- Insulates one side of a stator tooth from its coil in a motor fed by a 200 V drive.
- Datum: x radial from the motor axis, y across from the tooth's centre line.
- Steel to cover: tooth side at y 1.6, from x 12.7 to 16; underside of the tip, out to y 2.4; yoke face at x 16. Inside corners have 0.25 mm radius.
- The core is 24 mm long. A plastic end piece as wide as the tooth continues its side for 1.2 mm at each end.
- The winding is 3.0 mm broad along x.
- The next tooth's coil begins beyond a plane 15° from the tooth's centre line. A strip of film 0.19 mm thick stands in the slot, centred on that plane, between the two coils.
- It is put in before winding and potted in epoxy later; up to 130 °C.
- Quantity: 2,400,000 a year.

The tooth leaves 3.3 mm for a winding 3.0 mm broad, so each leg can be at most 0.15 mm thick. Polyester film of 0.125 mm fits and leaves 0.05 mm. A moulded wall could not be that thin over this length.

The film is die-cut flat and folded hot into a channel. The folds have 0.15 mm inside radius, hence 0.275 mm outside, which clears the core's 0.25 mm corners.

One leg runs under the tip to y 3.2, 0.8 mm past the steel edge. The other runs along the yoke to y 4.1. Both stop 0.15 to 0.2 mm short of the plane between the teeth. Half the strip's thickness takes 0.095 mm of that, which leaves 0.05 to 0.1 mm, so neighbouring films don't collide.

The length is 26.4 mm. That laps 1.2 mm over each end piece and leaves no bare steel edge for the wire to find.

The model, in CadQuery:

```python
"""Slot liner."""

import cadquery as cq

SHEET_T = 0.5
SHEETS = 48
TOOTH_W = 3.2
TIP_X = 12.7
YOKE_X = 16
LINER_T, LINER_R, LINER_TIP_Y, LINER_YOKE_Y, LINER_LAP = 0.125, 0.15, 3.2, 4.1, 1.2  # the liner laps so far over each insulator
STACK_L = SHEETS * SHEET_T
LINER_L = STACK_L + 2 * LINER_LAP

y, t, r = TOOTH_W / 2, LINER_T, LINER_R
liner = (
    cq.Workplane("XY")
    .workplane(offset=-LINER_L / 2)
    .polyline([
        (TIP_X, LINER_TIP_Y), (TIP_X, y), (YOKE_X, y), (YOKE_X, LINER_YOKE_Y), (YOKE_X - t, LINER_YOKE_Y),
        (YOKE_X - t, y + t), (TIP_X + t, y + t), (TIP_X + t, LINER_TIP_Y),
    ])
    .close()
    .extrude(LINER_L)
    .edges("|Z").edges(">>Y[1]").fillet(r)  # inner corners
    .edges("|Z").edges("<Y").fillet(r + t)  # outer corners
)

result = liner
```
